One knob sets temperature, speed and time on a laboratory instrument that is wiped daily with 70% ethanol, in a run of 300 a year. Heights are measured from the panel's surface: the encoder's 6 mm shaft, with a flat 7 mm long and 1.5 mm from its axis, ends 5.4 mm above it and comes up through a hole of 11.4 mm, round which an O-ring of 11 x 1 mm lies as a seal. The knob carries a rubber grip ring, 34 mm inside, 40 mm outside and 4 mm high, turns against detents of up to 12 N mm, and has a 16 mm key on either side, centred 31 mm from its axis.

At 300 a year a mould does not pay, so the knob is printed in nylon powder and painted.

Its height comes from the shaft and the seal. If the D-shaped bore, 7 mm deep, closed on the shaft's end with the hub reaching down to the end of the flat, 1 mm would be left between the knob's underside and the panel: just the thickness of the O-ring, which would not be squeezed, and would not surely seal. So the bore's closed end and the hub's lower end both lie 0.5 mm higher. The knob is pressed down onto the greased ring until 0.9 mm is left, by a feeler gauge under its rim, and the set screw holds it there, with 0.4 mm still free at both ends of the flat. An 11 mm hub reaches down through the panel's hole and centres that ring.

The body is 35 mm across, so the grip ring is stretched by 3% and stays on. A rim of 38 mm carries it from below. Stretched, the ring's 40 mm grow to about 41, which leave 2.5 mm to the keys, and the detents need only 12 / 20.5 = 0.6 N at its edge.

A radial hole of 3.2 mm, behind a 4 mm mouth, takes a heat-set insert for an M2.5 set screw, which bears on the shaft's flat. The insert is 3.5 mm outside: in a hole as wide as that its knurl would have nothing to melt into, and the tightened screw could push it out. The grip ring hides its mouth but for 0.1 mm at the top. A dimple 1.5 mm deep in the top lets one finger spin the knob.

The part in OpenSCAD (millimetres):

```openscad
// Knob. z = 0 lies under the panel's foil, 0.125 mm below the panel's surface.

$fn = 96;

FOIL_T = 0.125;
HUB_D = 11;
KNOB_SEAL = 1;
// the knob is drawn as it touches the O-ring; this play at the shaft lets it be pressed 0.1 mm lower
KNOB_PLAY = 0.5;
KNOB_D = 35;
KNOB_H = 7.5;
GRIP_Z = 2.2;
// a set screw, in a heat-set insert under the grip ring, bears on the shaft's flat
KNOB_FLAT = 1.5;
KNOB_SCREW_Z = 4.3;
KNOB_SCREW_L = 12;
KNOB_INSERT = [3.5, 2.5, 4];
KNOB_INSERT_HOLE = 3.2;  // narrower than the insert, whose knurl melts into it
SWITCH_H = 16;
PANEL_BOARD_Z = -SWITCH_H;
ENCODER_H = 6.5;
KNOB_SCREW = [0, KNOB_FLAT + KNOB_SCREW_L, KNOB_SCREW_Z];
KNOB_ROUND = 1;
eps = 0.01;

low = FOIL_T + KNOB_SEAL;

module body() {
    rotate_extrude($fn = 192)
        polygon(concat(
            [
                [0, KNOB_PLAY - 1.5],
                [HUB_D / 2, KNOB_PLAY - 1.5],
                [HUB_D / 2, low],
                [KNOB_D / 2 + 1.5, low],
                [KNOB_D / 2 + 1.5, GRIP_Z],
                [KNOB_D / 2, GRIP_Z]
            ],
            [for (i = [0 : 24])
                [KNOB_D / 2 - KNOB_ROUND, KNOB_H - KNOB_ROUND]
                    + KNOB_ROUND * [cos(i * 90 / 24), sin(i * 90 / 24)]],
            [[0, KNOB_H]]
        ));
}

// 6 mm D-shaft
module shaft() {
    translate([0, 0, PANEL_BOARD_Z + ENCODER_H + 15 + KNOB_PLAY - 8])
        linear_extrude(8)
            difference() {
                circle(3.15);
                translate([-3, KNOB_FLAT + 0.15]) square([6, 3]);
            }
}

module screw() {
    translate(KNOB_SCREW) rotate([-90, 0, 0]) {
        translate([0, 0, -KNOB_SCREW_L])
            cylinder(h = KNOB_SCREW_L + eps, d = KNOB_INSERT_HOLE);
        cylinder(h = KNOB_D, r = KNOB_INSERT[0] / 2 + 0.25);
    }
}

difference() {
    body();
    // finger dimple
    rotate([0, 0, 25])
        translate([10.5, 0, KNOB_H + 8.5])
            sphere(10, $fn = 192);
    shaft();
    screw();
}
```
